A 50 mm wide brass block is bolted between two steel faces of a welded frame, nominally 52 mm apart, and something must fill the gap on each side so that the screws don't draw the frame in. On each side four M10 screws pass through at the corners of a rectangle 38 mm long and 58 mm high, and each passes about 3 kN sideways by friction. The steel face reaches 12 mm beyond the screw centres all round. The gap varies from frame to frame, cooling water may drip on the joint, and 400 pieces a year are needed.

The gap is 1 mm a side, so the nominal piece is 1 mm sheet; other gauges are cut to the same outline when a frame comes out wide or narrow. Laser cutting makes that possible without a punch for a few hundred pieces.

The outline is 62 × 82 mm with 4 mm corners, the same 12 mm beyond the screws as the steel face. The friction joint is then backed over the whole seat and not only under the screw heads. Four 11 mm holes clear the M10 screws.

I choose brass C260 because it doesn't rust in a damp joint, where a rusting shim would lose thickness and screw tension. The pieces are tumbled after cutting: a burr on a shim would hold the faces apart.

CAD program (OpenSCAD, mm):

```openscad
// Clamp shim.

$fn = 96;

clamp_bolts = [for (x = [38, 76], z = [-29, 29]) [x, z]];
clamp_shim_t = 1;
clear_m10 = 11;
corner_r = 4;
eps = 0.01;

module round_holes(places, d) {
    for (p = places)
        translate(p) circle(d = d);
}

// The outline of the steel face with its four screw holes; its middle lies at x = 57, y = 0.
module clamp_seat(margin = 12) {
    first = clamp_bolts[0];
    last = clamp_bolts[len(clamp_bolts) - 1];

    difference() {
        translate([(first[0] + last[0]) / 2, 0])
            offset(r = corner_r)
                square([last[0] - first[0] + 2 * (margin - corner_r),
                        2 * (last[1] + margin - corner_r)], center = true);
        round_holes(clamp_bolts, clear_m10);
    }
}

linear_extrude(height = clamp_shim_t)
    clamp_seat();
```
